At the lower end of a robot's moving arm stage, a belt turns round an idler. This part carries the idler and joins the stage to a flat end plate below it.

The stage is an upright aluminium section, 40 mm wide and 54 mm deep. Its lower end has two M6 threads, 18 mm deep, 20 mm apart across the width and 26 mm behind its front face. The idler sits beside the stage. Its axis runs across the width, 16 mm below the stage's end and 1 mm behind the front face. Its flanges are 54 mm in diameter and must clear the end plate. It turns on a sleeve with a 20 mm collar, held by one M10 screw that enters your part by 13 mm.

The belt pulls the idler upward with up to 1.5 kN, 23 mm outside the stage's side. Another rail slides past 13 mm in front of the stage. Every gram here is accelerated hard. 60 a year.

I make this a plain 6061-T6 block, 40 x 64 x 44 mm, milled from a sawn piece. Three holes do all its work.

The height follows from the idler: its axis is 16 mm below the stage, and 28 mm more lets the 27 mm flange radius clear the end plate by 1 mm. The block reaches 10 mm further forward than the stage, because the axis lies almost at the stage's front. That gives the 20 mm collar a full face and leaves 6 mm of metal in front of the M10 thread. The passing rail still has 3 mm.

Two 6.6 mm holes run through the height, so the same long screws clamp end plate and block to the stage.

The belt presses the block against the stage but acts 23 mm outside it. Tipping about the stage's edge loads the farther screw with 34,500 x 30 / (30² + 10²) = 1.0 kN, well within an M6.

The part in CadQuery (millimetres):

```python
"""End block. The origin lies on the end plate's upper face, midway across the width and straight below the idler's axis.
z points up to the stage, x to the idler's side, and the front faces -y."""

import cadquery as cq


def around(middle, size):
    return (middle - size / 2, middle + size / 2)


def mid(pair):
    return (pair[0] + pair[1]) / 2


CLEAR = {3: 3.4, 4: 4.5, 5: 5.5, 6: 6.6, 8: 9, 10: 11, 12: 13.5, 16: 18}
SEAT_DEEP = 2
ARM_X = -30
STAGE_RAIL_Y = -587
STAGE_X = around(ARM_X, 40)
STAGE_WEB = (-618, -608)
ARM_Z = (340, 1326)
END_T = 10
END_BLOCK_H = 44
END_BLOCK_Y, END_SCREW_X = (-649, STAGE_RAIL_Y + SEAT_DEEP), around(ARM_X, 20)
DOUBLER_Y = -638
DOUBLER_LOW = ARM_Z[0] + 38

width = STAGE_X[1] - STAGE_X[0]
depth = END_BLOCK_Y[1] - END_BLOCK_Y[0]

end = (
    cq.Workplane("XY")
    .center(mid(STAGE_X) - ARM_X, mid(END_BLOCK_Y) - DOUBLER_Y)
    .rect(width, depth)
    .extrude(END_BLOCK_H)
)

screws = (
    cq.Workplane("XY")
    .pushPoints([(x - ARM_X, mid(STAGE_WEB) - DOUBLER_Y) for x in END_SCREW_X])
    .circle(CLEAR[6] / 2)
    .extrude(END_BLOCK_H)
)

idler_axle = (
    cq.Workplane("YZ", origin=(STAGE_X[0] - ARM_X, 0, DOUBLER_LOW - ARM_Z[0] - END_T))
    .circle(10 / 2)
    .extrude(width)
)

result = end.cut(screws).cut(idler_axle)
```
